- This is the soft gripping surface of one touch pad on a robot hand's palm. It also forms the second, grounded plate over the pad's capacitive electrodes.
- It sits on a flat, painted metal face, together with a circuit board of 19 × 36 × 0.8 mm that lies centrally on the same face.
- The board's outer side has twelve electrodes in two columns and six rows, 9.2 mm apart across and 5.9 mm along, centred on the board. A 0 V land runs between the columns.
- Pressing must change the distance to each electrode separately.
- Neighbouring pads stand at 22.2 mm across and 40.2 mm along, centre to centre, and must not touch.
- Load: a 15 kg grasp, at worst all on one pad.
- Indoors, handled goods, some oil.
- Needed: 500 a year.

The skin has to be soft and conduct, so it is carbon-loaded NBR, which also stands oil. At this quantity a small press mould pays.

The cap measures 21.6 × 39.6 mm, which leaves 0.6 mm to each neighbour. It is 2.5 mm high, with a 0.8 mm bevel round the top. A pocket takes the board with 0.1 mm of play a side, and leaves a rim of at least 1.2 mm to bond to the metal.

In the pocket's roof are twelve air cells, 8.0 × 4.7 mm and 0.2 mm deep, one over each electrode. Ribs of 1.2 mm stand between them on the board, so a press narrows mainly its own cell. The middle rib is bonded to the 0 V land with conductive adhesive, which grounds the whole skin.

Over the cells 1.5 mm of rubber remains. The full grasp on one pad is 147 N. On the flat top inside the rounded bevel, 19.3 × 37.3 = 720 mm², that makes 0.20 MPa. Underneath, only the rim and the ribs bear until the cells close: 855 mm² less 451 mm² of cells and 11 mm² of play round the board leaves 393 mm², so 0.37 MPa. NBR bears both. Pocket and cells get smaller inward, so the mould's core pulls straight out.

CAD program (FreeCAD, mm):

```python
"""Palm skin."""

import math
import FreeCAD as App
import Part
from FreeCAD import Vector

TACTILE = 0.8
CELL_GAP = 0.2
CELL_RIB = 1.2
PALM_ROWS = 6
PALM_PAD = (21.6, 39.6)
PALM_SKIN = 2.5
PALM_BOARD = (19, 36)


def span(u0, u1, v0, v1, r, z=0):
    """The outline of a rectangle with rounded corners, at height z."""
    k = r * math.sqrt(0.5)
    edges = []
    for start, end, centre, way, following in (
        ((u0 + r, v0), (u1 - r, v0), (u1 - r, v0 + r), (k, -k), (u1, v0 + r)),
        ((u1, v0 + r), (u1, v1 - r), (u1 - r, v1 - r), (k, k), (u1 - r, v1)),
        ((u1 - r, v1), (u0 + r, v1), (u0 + r, v1 - r), (-k, k), (u0, v1 - r)),
        ((u0, v1 - r), (u0, v0 + r), (u0 + r, v0 + r), (-k, -k), (u0 + r, v0)),
    ):
        middle = Vector(centre[0] + way[0], centre[1] + way[1], z)
        edges.append(Part.LineSegment(Vector(*start, z), Vector(*end, z)).toShape())
        edges.append(Part.Arc(Vector(*end, z), middle, Vector(*following, z)).toShape())
    return Part.Wire(edges)


def edges_at(part, z):
    """The edges that lie flat at this height."""
    return [e for e in part.Edges if all(abs(v.Z - z) < 1e-4 for v in e.Vertexes)]


def cells(size, rows):
    """The middles of a tactile board's two columns of electrodes, and the size of one."""
    pitch = size[0] / 2 - CELL_RIB / 4, (size[1] - CELL_RIB / 2) / rows
    return [(s * pitch[0] / 2, s * ((rows - 1) / 2 - k) * pitch[1]) for s in (1, -1) for k in range(rows)], (pitch[0] - CELL_RIB, pitch[1] - CELL_RIB)


def air_cells(size, rows, z):
    middles, (width, height) = cells(size, rows)
    return [Part.Face(span(u - width / 2, u + width / 2, v - height / 2, v + height / 2, 0.5, z)) for u, v in middles]


size = PALM_PAD
height = PALM_SKIN
bevel = 0.8
board = PALM_BOARD
rows = PALM_ROWS

base = Part.Face(span(-size[0] / 2, size[0] / 2, -size[1] / 2, size[1] / 2, 1))
cap = base.extrude(Vector(0, 0, height - bevel))
top = Part.makeLoft([
    span(-size[0] / 2, size[0] / 2, -size[1] / 2, size[1] / 2, 1, height - bevel),
    span(bevel - size[0] / 2, size[0] / 2 - bevel, bevel - size[1] / 2, size[1] / 2 - bevel, 1, height),
], True, True)
cap = cap.fuse(top).removeSplitter()
cap = cap.makeFillet(0.8, edges_at(cap, height))

width, length = board[0] + 0.2, board[1] + 0.2
cap = cap.cut(Part.makeBox(width, length, TACTILE, Vector(-width / 2, -length / 2, 0)))
cap = cap.cut([face.extrude(Vector(0, 0, CELL_GAP)) for face in air_cells(board, rows, TACTILE)])

result = cap
Part.show(result)
```
